- Upright that holds the shoulder servo of a desktop robot arm on its turntable. 50 a year, used indoors.
- Datum: the shoulder axis, horizontal.
- Foot: drops into a pocket 29.2 × 9.2 mm whose floor is 43 below the axis. Two 2.9 × 9.5 screws come up through 3 mm of floor, 10.5 either side of centre, at mid-thickness.
- Servo: shaft on the axis, tabs on the outer face, case hanging down. Case 40.5 × 20, its centre 10 below the axis; tabs 54 long, with holes on 48 × 10 for 2.9 mm screws. A rib 53 × 1.5 × 1.8 stands on the tabs' bearing face. The gear cover points inward.
- The arm swings past over the top, from level to level and no lower, 2.4 mm from the pocket's inner side; 21 mm and more from the axis, ribs on it, within 11.5 mm of its centre line, stand up to 3 mm prouder. Four screw points, 14 mm from the axis, stand 1.5 mm prouder.
- The servo reacts up to 1.08 N m about the axis.

The servo's full 1.08 N m goes down this upright into two screws. If it tips on one edge of its foot, the far screw is 25 mm away and pulls 1080 / 25 = 43 N. That is modest for a 2.9 mm thread in solid plastic, so PETG will do.

It is one flat plate, 29 × 61 × 9 mm, printed solid on its face so that the layers run up it and bending doesn't pull them apart. The servo passes through a 40.9 × 20.4 mm window. That leaves a leg 4.3 mm wide on each side. The tab screws, 48 mm apart, push the top of the window sideways with 1080 / 48 = 22.5 N. Each leg takes half of that and bends in an S over 40.9 mm: 11.25 × 20.45 = 230 N mm, on a section modulus of 9 × 4.3² / 6 = 27.7 mm³, is 8.3 MPa. As a couple 24.7 mm apart the legs also carry 22.5 × 24 / 24.7 = 22 N each, 0.6 MPa more. That makes about 9 MPa, a fifth of the 45 MPa or so that PETG bears along its layers.

Below the window 12.5 mm of material remains for the foot screws' pilots, 8 mm deep. The top stands 18 mm above the axis, just past the end of the servo's tabs. Shallow notches clear the tab rib, so the tabs sit flat.

The part in build123d (millimetres):

```python
"""Servo cheek, drawn lying on its inner face: the shoulder axis is the Z axis, and the foot points to -Y."""

from build123d import *

SHOULDER_Z = 55
EDGE = 0.4
LEAD_IN = 0.5
FIT = 0.2
LARGE_PILOT = 2.3
CHEEK_PILOT_L = 8
STD_L = 40.5
STD_W = 20
STD_SHAFT = 10
STD_HOLES = [(-STD_SHAFT + x, y) for x in (24, -24) for y in (5, -5)]  # standard servo pattern, 48 x 10
RIB_L, RIB_W, RIB_H = 53, 1.5, 1.8  # the rib along the servo's tabs
TABLE_Z = 9
TABLE_T = 4
TABLE_TOP = TABLE_Z + TABLE_T
CHEEK_W, CHEEK_T, CHEEK_TOP, CHEEK_CORNER, CHEEK_SCREW_X, CHEEK_POCKET = 29, 9, 18, 4.5, 10.5, 1
CHEEK_FOOT = TABLE_TOP - CHEEK_POCKET - SHOULDER_Z
Y = Vector(0, 1, 0)
Z = Vector(0, 0, 1)
ON_BED = (Align.CENTER, Align.CENTER, Align.MIN)
SIDES = (-1, 1)


def cut_holes(holes):
    """Bores each (mouth, direction, diameter, depth) into the piece that is being built."""
    for mouth, way, d, depth in holes:
        with Locations(Plane(origin=mouth, z_dir=way)):
            Cylinder(d / 2, depth, align=ON_BED, mode=Mode.SUBTRACT)


def through(points, d, thickness, z=0):
    """Holes down through a plate that lies on z."""
    return [((x, y, z + thickness), -Z, d, thickness) for x, y in points]


def break_edges(part, axis=Axis.Z):
    """Chamfers the outlines of a plate's two faces."""
    faces = part.faces().filter_by(axis).sort_by(axis)
    chamfer([edge for face in (faces[0], faces[-1]) for edge in face.outer_wire().edges()], EDGE)


def cut_pocket(outline, depth, lead_in=LEAD_IN):
    """Sinks an outline into the face that it lies on, with a lead-in round its mouth."""
    face = outline.faces()[0]
    inward = -face.normal_at()
    extrude(face, depth, dir=inward, mode=Mode.SUBTRACT)
    mouth = Face(face.outer_wire().offset_2d(lead_in, kind=Kind.INTERSECTION))
    loft([mouth, face.translate(inward * lead_in)], ruled=True, mode=Mode.SUBTRACT)


def cut_standard_seat(plane, depth):
    """A window for a standard servo, with a notch at each end for the rib on its tabs."""
    with BuildSketch(plane) as window:
        with Locations((-STD_SHAFT, 0)):
            Rectangle(STD_L + 2 * FIT, STD_W + 2 * FIT)
    cut_pocket(window.sketch, depth)
    with Locations(plane.location * Pos(-STD_SHAFT, 0, 0)):
        Box(RIB_L + 2 * FIT, RIB_W + 2 * FIT, 2 * (RIB_H + FIT), mode=Mode.SUBTRACT)


def cheek_outline():
    """Drawn about the shoulder axis."""
    with BuildSketch() as outline:
        with Locations((0, CHEEK_FOOT)):
            Rectangle(CHEEK_W, CHEEK_TOP - CHEEK_FOOT, align=(Align.CENTER, Align.MIN))
        chamfer(outline.vertices().group_by(Axis.Y)[-1], CHEEK_CORNER)
    return outline.sketch


CHEEK_PILOTS = [((side * CHEEK_SCREW_X, CHEEK_FOOT, CHEEK_T / 2), Y, LARGE_PILOT, CHEEK_PILOT_L) for side in SIDES]
SERVO_CHEEK_PILOTS = CHEEK_PILOTS + through([(y, x) for x, y in STD_HOLES], LARGE_PILOT, CHEEK_T)

with BuildPart() as cheek:
    extrude(cheek_outline(), CHEEK_T)
    break_edges(cheek)
    cut_standard_seat(Plane(origin=(0, 0, CHEEK_T), x_dir=Y, z_dir=Z), CHEEK_T)
    cut_holes(SERVO_CHEEK_PILOTS)

result = cheek.part
```
